An identification antenna stands on one boom of a drone and needs a weatherproof mast. Datum: a point on the boom's flat plastic skin; x outboard, y sideways, z up.
- Antenna: a printed strip, 1 × 7 mm and 44 mm long, upright, with its foot at z 18. It works at 1090 MHz, so nothing round it may screen it.
- Its coax, 2 mm thick, arrives along the skin from outboard at about y 3.
- The skin ends at x 24, and the coax comes up round that end.
- Screw heads stand on the skin. M3, 1.65 mm high: (−27, 9), (−27, 23), (−23, −4), (−16, −14). M4, 2.2 mm high: (−6, −3), (6.5, −3).
- The skin may not be drilled.
- With the boom folded up, the battery's top lies at x −34; stay outboard of it.
- 100 a year.

Nylon lets the signal through, and 100 a year don't pay for a mould, so the mast is sintered in PA12.

Since the skin can't be drilled, it is glued on, and the foot is made broad for that: 60 × 39 mm, with one corner cut off. Its outboard 7 mm overhang the end of the skin and carry no glue, so 53 mm of its length lie on the skin. Its inboard edge is at x −29, 5 mm clear of the folded battery. Pockets 8.4 mm across and 2.6 deep clear the screw heads, so the foot lies flat.

Above the foot the mast tapers to 28 × 12 mm at z 70. That leaves 8 mm over the antenna's tip for the 2 mm roof and some air. The walls are 2 mm. The hollow is open below, so loose powder falls out after printing and the antenna goes in from there.

A channel 6 mm wide and 5 high lets the coax in from outboard. Left open round the 2 mm coax, it would lead rain straight to the antenna, so it is filled with silicone sealant when the mast is glued on. The sealant fills the 5 mm between the hollow and the end of the skin; further out the channel has no floor. The coax is held in the middle there, with at least 1.5 mm of sealant all round. The sealant is a neutral-curing one, because the acid that the common kind gives off corrodes copper. Two small screws sit in the inboard edge. They fasten nothing and can be left out; the antenna is glued to the hollow's outboard wall.

The part in CadQuery (millimetres):

```python
"""Fin housing. Hollow mast of the identification antenna; its origin is the datum on the boom's skin.
ARC_SCREWS, BLOCK_SCREWS and FIN_AT, the datum's own place, are measured from the boom's pivot."""

import cadquery as cq

ARC_SCREWS = [(x, side * y) for x, y in ((224, 7), (228, 20), (235, 30)) for side in (-1, 1)]
BLOCK_SCREWS = [(x, side * 19) for x in (245, 257.5) for side in (-1, 1)]
FIN_AT, FIN_H, FIN_SCREWS = (251, -16), 70, (21, 63)
FIN_ROWS = [(10, -22, 29, 12), (16, -17, 21, 9), (FIN_H, -7, 21, 6)]  # height, inboard and outboard edge, half width
PILOT = {2.2: 1.75, 2.9: 2.3}


def section(z, x0, x1, half, r=0):
    """A level section of the mast, its corners rounded by r."""
    sketch = cq.Sketch().rect(x1 - x0, 2 * half)
    if r:
        sketch = sketch.vertices().fillet(r)
    return sketch.moved(cq.Location(cq.Vector((x0 + x1) / 2, 0, z)))


def fin_screws():
    """Their seats, sunk in the mast's inboard edge."""
    (low, start, *_), (high, end, *_) = FIN_ROWS[1:]
    return [
        cq.Workplane(
            cq.Plane(
                origin=(start + (end - start) * (z - low) / (high - low), 0, z),
                xDir=(0, 1, 0),
                normal=(low - high, 0, end - start),
            )
        ).workplane(offset=-1.8)
        for z in FIN_SCREWS
    ]


x, y = FIN_AT
fin = (
    cq.Workplane("XY")
    .polyline([(-29, -14), (31, -14), (31, 12), (15, 25), (-29, 25)])
    .close()
    .extrude(10)
    .edges("|Z")
    .fillet(3)
)
mast = cq.Workplane("XY").placeSketch(*[section(*row, r=1.5) for row in FIN_ROWS]).loft(ruled=True)
cavity = (
    cq.Workplane("XY")
    .placeSketch(*[section(*row) for row in ((0, -15, 19, 7), (16, -15, 19, 7), (FIN_H - 2, -5, 19, 4))])
    .loft(ruled=True)
)
fin = fin.union(mast).cut(cavity)

for seat in fin_screws():
    fin = (
        fin.union(seat.circle(3.4).extrude(-6.5))
        .cut(seat.circle(2.3).extrude(2))
        .cut(seat.circle(PILOT[2.2] / 2).extrude(-5.2))
    )

# way of the coax; filled with sealant over the skin
fin = fin.cut(cq.Workplane("XY").box(13, 6, 5, centered=False).translate((18, 0, 0)))

# over the screw heads on the skin
fin = fin.cut(
    cq.Workplane("XY")
    .pushPoints([(at[0] - x, at[1] - y) for at in ARC_SCREWS + BLOCK_SCREWS])
    .circle(8.4 / 2)
    .extrude(2.6)
)

result = fin
```
